Inside the elbow of a lid stay, something has to squeeze two disc springs as the elbow folds, so that friction grows as the lid comes down. That is this part's job.

It sits on a spigot, 13.9 mm across, that belongs to one arm. The spigot has four keyways, 3.2 mm wide and cut in to 5.2 mm radius, at 60, 120, 240 and 300 degrees. The other arm forms a pocket around it, 29.6 mm across at its floor. On that floor are two right-hand ramps of half a turn each, with a lead of 2.8 mm. The keyways' angles count from the line through these ramps' steps, as it would lie with the elbow opened 3 degrees past its stop. The springs, 31.5 mm outside and 16.3 inside, press on the back with 190 N when the lid is open and 1790 N when it is shut.

The elbow turns 145 degrees. Nobody will ever grease it, and friction on the ramps should stay near 0.12. We need 20,000 a year.

Oil-impregnated sintered steel answers the lubrication, and pressing forms the ramps without machining. The shape has no undercut, so it leaves the die straight.

The ring is 29 mm across, 0.3 mm clear of the pocket all round. Its face repeats the floor's two ramps, rising 1.4 mm in each half turn. Over 145 degrees it is lifted by 2.8 x 145 / 360 = 1.13 mm. The back is flat for the springs' inner edge.

Four keys, 3 mm wide, reach in to 5.4 mm radius and make the ring slide without turning. With its ramps toward the floor, their uneven spacing lets it go on in two positions only, half a turn apart, and with two equal ramps both are right. The keys don't keep it from going on upside down, so whoever fits it must see that the flat back faces the springs.

With the lid shut, the ramps overlap by only some 32 degrees each, about 90 mm², so the pressure is about 20 MPa. That is where wear should be watched in testing.

The model, in FreeCAD:

```python
"""Ramp ring. Its back lies on z = 0."""

import FreeCAD as App
import Part
from FreeCAD import Vector

RAMP_D, RAMP_T, RAMP_LEAD = 29, 3, 2.8  # oil-impregnated, friction 0.12
SPIGOT_D = 14
PLAY = 0.2
KEYS, KEY_W, KEY_R = (60, 120, 240, 300), 3, 5.4  # the ramp ring slides on the spigot, and fits it only in step with the ramps


def make_ramps():
    """Two right-hand ramps of half a turn, rising from z = 0, with stock to trim."""
    inner, outer = KEY_R - 1, RAMP_D / 2 + 0.1
    helix = Part.makeHelix(RAMP_LEAD, RAMP_LEAD * 0.51, RAMP_D / 2)
    profile = Part.makePolygon([
        Vector(inner, 0, 0),
        Vector(inner, 0, -RAMP_LEAD),
        Vector(outer, 0, -RAMP_LEAD),
        Vector(outer, 0, 0),
        Vector(inner, 0, 0),
    ])
    ramp = Part.Wire(helix).makePipeShell([profile], True, True)
    half = Part.makeBox(2 * RAMP_D, RAMP_D, 2 * RAMP_LEAD, Vector(-RAMP_D, 0, -1))  # the step at the crest
    ramp = ramp.common(half)
    return [ramp, ramp.rotated(Vector(0, 0, 0), Vector(0, 0, 1), 180)]


def make_keys(width, start, height):
    key = Part.makeBox(SPIGOT_D / 4, width, height, Vector(start, -width / 2, 0))
    upright = [e for e in key.Edges if abs(e.tangentAt(e.FirstParameter).z) > 0.9]
    key = key.makeFillet(0.4, upright)
    return [key.rotated(Vector(0, 0, 0), Vector(0, 0, 1), a) for a in KEYS]


height = RAMP_T + RAMP_LEAD
outline = Part.makeCylinder(RAMP_D / 2, height)
outline = outline.cut(Part.makeCylinder((SPIGOT_D + PLAY / 2) / 2, height))
for key in make_keys(KEY_W, KEY_R, height):
    outline = outline.fuse(key)
outline = outline.removeSplitter()

ring = Part.makeCylinder(RAMP_D / 2 + 2, RAMP_T - 0.5)
for ramp in make_ramps():
    ring = ring.fuse(ramp.translated(Vector(0, 0, RAMP_T)))

result = ring.common(outline).removeSplitter()
Part.show(result)
```
